Fixed front half of a peristaltic pump head. From the pump axis x runs across and y up; z runs forward from the case. All in mm.

- Outside: 92 wide, bottom y −36, corners 24. Sides lean in 35° from z 42 to the face at z 52.
- Head back, at z 12.5: sockets 7.15 wide, 2.2 deep at (±32, −13), round M4 thumbscrews; 2.9 mm screws at (±20, −22) from posts ending at z 31.2.
- Rotor: 48 across. Bearing 19 × 5 from z 44.2, end play 0.3, lasting load 41 N. Its slotted 10 mm end drives a second head with 4.55 mm peg holes at (±19, −1.5).
- Rising block: keep clear above y −5 behind z 40.5. Its face ends in a 27° roof line, peak y 22.6 before its 14.3 radius.
- Tubes 5.6 to 11.1 across leave both sides at z 25, pressed down by jaws.

Tubes split. Ethanol wipes. 3,000 yearly.

This half holds the rotor's front bearing, the tube's way out and whatever a split tube spills. I mould it in polysulfone, because the bearing load lasts and the seat must not creep. Walls are 3 mm and the front is 2.5 mm.

Behind z = 40.5 it is a tub that ends at y = −5, so the block can rise. In front, a roof-shaped edge follows the block's face with a seam of 0.3 to 0.6 mm.

The bearing seat is 19.01 mm wide and 5.3 mm deep, which gives the end play. A 15 mm eye in front of it leaves the shaft's slot open to a second head, and two 4.5 mm pegs locate that head.

Two 7 mm spigots round the thumbscrew holes enter the back's sockets and bring both bearings into line.

Each side has a 90° V notch, 8 mm deep, which centres every tube size. Its lips are rounded to 3 mm. Two 8 × 3 mm notches in the bottom wall let spills out.

The part in CadQuery (millimetres):

```python
"""Head front."""

from math import cos, radians, tan
import cadquery as cq

M4_HOLE = 4.5
HEAD_W, HEAD_TOP, HEAD_BOTTOM, ARCH_R, TOP_R, BOTTOM_R = 92, 69, -36, 80, 22, 24
PLATE_T = 4
BACK_Z = 12.5
NOSE_Z = 42
FACE_Z = 52
NOSE_ANGLE = 35
WALL = 3
WEB = 2.5
DRAFT = 0.6
DRAINS, DRAIN_W, DRAIN_H, SPIGOT_D, SPIGOT_L = (-12, 12), 8, 3, 7, 2
GABLE_Y = 22.3
GABLE_ANGLE = 27
GABLE_R = 14
EYE_D, PEG_D, PEG_H, PEGS = 15, 4.5, 3, [(-19, -1.5), (19, -1.5)]
THUMBSCREWS = [(-32, -13), (32, -13)]
THUMB_BOSS = 8.6
TIES = [(-20, -22), (20, -22)]
POST_D = 6.6
PILOT_D = 2.05
NOTCH_Y, NOTCH_Z, VEE_Y, PAD_Y, PAD_R, PAD_DEEP = -5, 40.5, -13, -19, 9, 0.5
TUBE_Z = 25
MAIN_BEARING = (10, 19, 5)
END_PLAY = 0.3
SNUG = 0.01
LEVER_Z = 35
LEVER_SLOT = 7.6
MAIN_SEAT = MAIN_BEARING[1] + SNUG
BEARING_Z = (BACK_Z - MAIN_BEARING[2], FACE_Z - WEB - END_PLAY - MAIN_BEARING[2])
WEB_Z = LEVER_Z - LEVER_SLOT / 2


def bosses(places, d, root, tip):
    """Drafted round bosses, or cores for holes, d across at the tip."""
    length = abs(tip - root)
    cone = cq.Solid.makeCone(
        d / 2 + length * tan(radians(DRAFT)), d / 2, length, dir=cq.Vector(0, 0, tip - root)
    )
    return (
        cq.Workplane("XY", origin=(0, 0, root))
        .pushPoints(places)
        .eachpoint(lambda loc: cone.moved(loc), True)
    )


def rounds(places, d, z0, z1):
    """Plain pins, or cores for holes, from z0 to z1."""
    return cq.Workplane("XY", origin=(0, 0, z0)).pushPoints(places).circle(d / 2).extrude(z1 - z0)


def head_outline(inset=0):
    return (
        cq.Sketch()
        .push([(0, HEAD_BOTTOM + inset + HEAD_TOP)])
        .rect(HEAD_W - 2 * inset, 2 * HEAD_TOP)
        .reset()
        .push([(0, HEAD_TOP - ARCH_R)])
        .circle(ARCH_R - inset, mode="i")
        .reset()
        .vertices(">Y")
        .fillet(TOP_R - inset)
        .reset()
        .vertices("<Y")
        .fillet(BOTTOM_R - inset)
        .reset()
    )


def head_body(inset=0):
    """The form that all mouldings of the head share, or the room inside its walls."""
    body = (
        cq.Workplane("XY", origin=(0, 0, PLATE_T))
        .placeSketch(head_outline(inset))
        .extrude(NOSE_Z - PLATE_T, taper=DRAFT)
        .faces(">Z")
        .wires()
        .toPending()
        .extrude(FACE_Z - min(inset, WEB) - NOSE_Z, taper=NOSE_ANGLE)
    )
    if not inset:
        nose_edges = cq.selectors.BoxSelector(
            (-HEAD_W, -HEAD_W, NOSE_Z - 0.1), (HEAD_W, HEAD_W, NOSE_Z + 0.1)
        )
        body = body.edges(nose_edges).fillet(5)
        body = body.faces(">Z").edges().fillet(3)
    return body


def gable(shift):
    """What lies below the roof-shaped seam of the front, moved up by shift."""
    peak = GABLE_Y + shift / cos(radians(GABLE_ANGLE))
    eaves = peak - HEAD_W * tan(radians(GABLE_ANGLE))
    return (
        cq.Sketch()
        .polygon([
            (-HEAD_W, eaves), (-HEAD_W, -HEAD_W), (HEAD_W, -HEAD_W),
            (HEAD_W, eaves), (0, peak), (-HEAD_W, eaves),
        ])
        .vertices(">Y")
        .fillet(GABLE_R + shift)
        .reset()
    )


def front_room(inset):
    lower = cq.Workplane("XY", origin=(0, 0, BACK_Z)).box(
        2 * HEAD_W, 2 * HEAD_W, NOTCH_Z - BACK_Z, centered=(True, True, False)
    )
    return (
        cq.Workplane("XY", origin=(0, 0, NOTCH_Z))
        .placeSketch(gable(-inset))
        .extrude(FACE_Z - NOTCH_Z, taper=DRAFT)
        .union(lower)
        .intersect(head_body(inset))
    )


front = front_room(0).cut(front_room(WALL))
front = front.cut(
    cq.Workplane("XY", origin=(0, NOTCH_Y, NOTCH_Z - FACE_Z)).box(
        2 * HEAD_W, HEAD_W, FACE_Z, centered=(True, False, False)
    )
)

# the V notch takes tubes of 5.6 to 11.1 outside
half = NOTCH_Y - VEE_Y
vee_outline = (
    cq.Sketch()
    .polygon([
        (VEE_Y, 0), (NOTCH_Y, half), (NOTCH_Y, half + 3), (NOTCH_Y + 1, 0),
        (NOTCH_Y, -half - 3), (NOTCH_Y, -half), (VEE_Y, 0),
    ])
    .vertices(">>Y[1] or >>Y[-2]")
    .fillet(3)
    .reset()
)
vee = (
    cq.Workplane("YZ", origin=(HEAD_W / 2, 0, TUBE_Z))
    .placeSketch(vee_outline)
    .extrude(-2 * WALL)
)
# the sunk pad round it
pad = (
    cq.Workplane("YZ", origin=(HEAD_W / 2, NOTCH_Y, (BACK_Z + NOTCH_Z) / 2 + 0.5))
    .rect(2 * (NOTCH_Y - PAD_Y), NOTCH_Z - BACK_Z - 1)
    .extrude(-PAD_DEEP)
    .edges("|X")
    .fillet(PAD_R)
)
for tool in (vee, pad):
    front = front.cut(tool).cut(tool.mirror("YZ"))

front = (
    front
    .union(bosses([(0, 0)], MAIN_BEARING[1] + 2 * WEB, FACE_Z - WEB, BEARING_Z[1]))
    .cut(rounds([(0, 0)], MAIN_SEAT, BEARING_Z[1], FACE_Z - WEB))
    .cut(rounds([(0, 0)], EYE_D, BEARING_Z[1], FACE_Z))
    .union(bosses(THUMBSCREWS, THUMB_BOSS, FACE_Z - 2, BACK_Z))
    # these spigots bring the two bearing seats in line
    .union(rounds(THUMBSCREWS, SPIGOT_D, BACK_Z - SPIGOT_L, BACK_Z))
    .cut(bosses(THUMBSCREWS, M4_HOLE, FACE_Z, BACK_Z - SPIGOT_L))
    .union(bosses(TIES, POST_D, FACE_Z - 2, WEB_Z))
    .cut(bosses(TIES, PILOT_D, WEB_Z, FACE_Z - WEB))
)

# Notches in the lowest wall let out what a split tube spills.
drains = (
    cq.Workplane("XY", origin=(0, HEAD_BOTTOM + WALL / 2, BACK_Z))
    .pushPoints([(x, 0) for x in DRAINS])
    .rect(DRAIN_W, 2 * WALL)
    .extrude(DRAIN_H)
)
front = front.cut(drains)

front = front.union(rounds(PEGS, PEG_D, FACE_Z, FACE_Z + PEG_H))
front = front.faces(">Z").edges().fillet(1.5)

result = front
```
